Three screw terminals at 5.5 mm pitch share this insulating block at the end of a rail timer. Coordinates in mm: y forward from the rail, z inwards from the case's end.

- Case seat: 17.5 wide, y 19.2 to 44, z 0 to 12.5; its rear corner is filled to y 21.4, z 2.1. A case wall lies at z 12.5 to 13.7, open from y 24.5 to 40.8 and reachable from there to y 42.8. For side skirts the case's side walls are recessed to 7.95 from its middle, y 24.7 to 38.6, as far as z 17.1 beside the bars and 13.7 elsewhere.
- Steel cages: 4.8 wide, 6 along z, 6.8 high, centred at z 7.2, rising 3 from y 26.2. An apron and, on the roof, a hem reach z 3.1, both 2.6 wide.
- M3 screws: 8 long, heads 4.4 × 2.2, undersides at y 38.8; they mustn't fall out. Driver: 3.5.
- Brass bars: 2.5 × 1 at y 30.3, entering from inside, turning off at z 17.8.

Wires enter at z 0, up to 2.5 mm². Loads: 0.6 N m, 100 N driver push, 50 N wire pull. Neighbouring bars can belong to separate mains circuits. -20 to +60 °C; 400,000 a year.

PA6 V0 suits thin walls around live, heavily loaded metal. The block is injection moulded, with one slide for the screw holes and one for the cage pockets.

The pockets are closed on four sides, so their walls take the cages' torque. They are 5.05 mm wide at the open rear and taper to 4.9 mm. That leaves only 0.45 mm between poles at the rear and 0.6 mm in front, which the pitch dictates.

A 45° funnel leads each wire into a throat of 3.7 × 3 mm, flush with the bar's underside. Under each screw head a shoulder of about 3.65 mm² takes the 100 N push at 27 MPa, once the bar under the screw has given by about 0.05 mm. Above it the hole narrows to 3.7 mm: the driver passes, the 4.4 mm head doesn't.

Fences 0.8 mm thick rise past the bars and lengthen the air path between circuits. Their claws grip the case wall, and with the rear step they hold the block against a wire's pull.

The model, in FreeCAD:

```python
"""Terminal housing."""

import math

import FreeCAD as App
import Part
from FreeCAD import Vector

WIDTH = 17.5
SHOULDER = 44
WALL = 1.2
DRAFT = 0.5
PLAY = 0.1
EDGE_R = 0.4
SIDE = WIDTH / 2
BLOCK_Y, BLOCK_H, STEP = 19.3, 12.4, 2.2
POLE, SCREW_Z, SCREW_HOLE, MOUTH_W, MOUTH_Y = 5.5, 7.2, 4.8, 4.7, (23, 40)
POLES = (-POLE, 0, POLE)
SCREW_L = 8
HEAD_H = 2.2
CAGE_L = 6
CAGE_T = 0.6
CAGE_R = 0.5
CAGE_OPEN = 3
CAGE_TAB = 2.6
POCKET_W, NECK_W, HEAD_SLOT, SEAT_T, HEAD_ROOM, KEEPER_D, THROAT_W = 5.05, 3.2, 4.7, 1.4, 1, 3.7, 3.7
BAR_Y = 30.3
BAR_W = 2.5
BAR_T = 1
LEG_Z = 17.8
FENCE_T, FENCE_L, FENCE_Z, SKIRT_X, SKIRT_L, SKIRT_Z, CLAW_Y = 0.8, 11, 20.3, (7.17, 7.85), 7, 17, 40.6
THROAT_Y = (BAR_Y - BAR_T / 2 - CAGE_OPEN, BAR_Y - BAR_T / 2)
POCKET_LO, POCKET_HI = SCREW_Z - CAGE_L / 2 - 0.2, SCREW_Z + CAGE_L / 2 + 0.2
GROOVE_Z = POCKET_LO - CAGE_R - CAGE_T
HEAD_Y = BAR_Y + BAR_T / 2 + SCREW_L


def rect(x0, x1, y0, y1, z):
    return [Vector(x0, y0, z), Vector(x1, y0, z), Vector(x1, y1, z), Vector(x0, y1, z)]


def both_sides(half):
    return half + [(-u, v) for u, v in reversed(half)]


def polygon(corners):
    return Part.makePolygon(corners + corners[:1])


def flat_sided(base, end):
    """A solid with flat walls between two outlines that have parallel edges."""
    walls = [[base[i - 1], base[i], end[i], end[i - 1]] for i in range(len(base))]
    return Part.Solid(Part.Shell([Part.Face(polygon(corners)) for corners in [base, end] + walls]))


def prism(x0, x1, y0, y1, start, end, taper=DRAFT):
    """A rectangle extruded between two levels; taper narrows it toward the end."""
    inset = abs(end - start) * math.tan(math.radians(taper))
    return flat_sided(rect(x0, x1, y0, y1, start), rect(x0 + inset, x1 - inset, y0 + inset, y1 - inset, end))


def at_poles(hollows):
    return [hollow.translated(Vector(x, 0, 0)) for x in POLES for hollow in hollows]


def skirt_outline():
    """The terminal housing's skirt, which laps behind the side wall and stands highest beside the bar."""
    rear, front, low, half = BAR_Y - FENCE_L / 2, HEAD_Y - 0.3, BLOCK_H + WALL, SKIRT_L / 2
    return [(rear, BLOCK_H), (front, BLOCK_H), (front, low), (BAR_Y + half + 1, low), (BAR_Y + half, SKIRT_Z),
            (BAR_Y - half, SKIRT_Z), (BAR_Y - half - 1, low), (rear, low)]


def pocket_section(y, inset=0):
    half, groove = POCKET_W / 2 - inset, CAGE_TAB / 2 + 0.2 - inset
    low = POCKET_LO + inset
    section = both_sides([(groove, GROOVE_Z + inset), (groove, low), (half, low), (half, POCKET_HI - inset)])
    return [Vector(x, y, z) for x, z in section]


def housing_pockets():
    """Closed on all four sides, they take the screws' torque from the cages, which go in from behind; apron and hem run in a groove."""
    end = HEAD_Y - SEAT_T
    inset = (end - BLOCK_Y) * math.tan(math.radians(DRAFT / 2))
    return at_poles([flat_sided(pocket_section(BLOCK_Y), pocket_section(end, inset))])


def housing_slots():
    """Bar and screw go in here: the screw is lifted over the bar's slot, then sinks onto the shoulder that takes the screwdriver's push."""
    top, seat, crown, half = BAR_Y + BAR_T / 2, HEAD_Y - PLAY, HEAD_Y + HEAD_H, HEAD_SLOT / 2
    return at_poles([
        Part.makeBox(BAR_W, BAR_T, BLOCK_H - SCREW_Z, Vector(-BAR_W / 2, top - BAR_T, SCREW_Z)),
        prism(-NECK_W / 2, NECK_W / 2, top + HEAD_ROOM - 2 * PLAY, HEAD_Y, SCREW_Z - NECK_W / 2, BLOCK_H, -DRAFT),
        prism(-half, half, seat, crown + 0.3, BLOCK_H, 1.7),
        prism(-half, half, seat, crown + HEAD_ROOM, BLOCK_H, SCREW_Z - 0.7),
    ])


def housing_mouths():
    """A shallow recess, then a funnel of 45 degrees to the throat, which ends flush with the underside of the bar."""
    half, (rear, front), depth = MOUTH_W / 2, THROAT_Y, GROOVE_Z - 0.3
    flare = depth - 0.7
    recess = Part.makeBox(MOUTH_W, MOUTH_Y[1] - MOUTH_Y[0], 0.7, Vector(-half, MOUTH_Y[0], 0))
    funnel = Part.makeLoft([
        polygon(rect(-half, half, rear - flare, front + flare, 0.7)),
        polygon(rect(-THROAT_W / 2, THROAT_W / 2, rear, front, depth)),
        polygon(rect(-THROAT_W / 2, THROAT_W / 2, rear, front, SCREW_Z)),
    ], True, True)
    return at_poles([recess, funnel])


def housing_claw_gaps():
    return [Part.makeBox(FENCE_T, SHOULDER + 20 - CLAW_Y, WALL + 0.3, Vector(x - FENCE_T / 2, CLAW_Y, BLOCK_H))
            for x in (-POLE / 2, POLE / 2)]


housing = prism(-SIDE, SIDE, BLOCK_Y, SHOULDER, BLOCK_H, 0)
# Bottom and side edges of the front
front_edges = [e for e in housing.Edges if e.CenterOfMass.y > SHOULDER - 1 and e.CenterOfMass.z < BLOCK_H - 1]
housing = housing.makeFillet(EDGE_R, front_edges)
housing = housing.cut(Part.makeBox(WIDTH, STEP, STEP, Vector(-SIDE, BLOCK_Y, 0)))
housing = housing.cut(housing_pockets() + housing_slots() + housing_mouths())

# The holes narrow to a full ring that is smaller than the heads, so the screws are captive
sink = (SCREW_HOLE - KEEPER_D) / 2 / math.tan(math.radians(45 / 2))
for x in POLES:
    mouth, inward = Vector(x, SHOULDER, SCREW_Z), Vector(0, -1, 0)
    hole = Part.makeCylinder(KEEPER_D / 2, SHOULDER - HEAD_Y - HEAD_H, mouth, inward)
    housing = housing.cut(hole.fuse(Part.makeCone(SCREW_HOLE / 2, KEEPER_D / 2, sink, mouth, inward)))

# Fences part the poles, and their claws hold the block's front on the shell's wall; skirts shut the side seams
rear, front, tip = BAR_Y - FENCE_L / 2, BAR_Y + FENCE_L / 2, SHOULDER - WALL - 0.3
skirt = Part.Face(polygon([Vector(-SIDE, y, z) for y, z in skirt_outline()])).extrude(Vector(WIDTH, 0, 0))
for way in (-1, 1):
    across = way * POLE / 2 - FENCE_T / 2, way * POLE / 2 + FENCE_T / 2
    housing = housing.fuse(prism(*across, rear, front, BLOCK_H, FENCE_Z))
    housing = housing.fuse(prism(*across, rear, tip, BLOCK_H, LEG_Z - 1.2))
    housing = housing.fuse(prism(*sorted(way * x for x in SKIRT_X), BLOCK_Y, SHOULDER, BLOCK_H, SKIRT_Z).common(skirt))
housing = housing.removeSplitter().cut(housing_claw_gaps())

result = housing.removeSplitter()
Part.show(result)
```
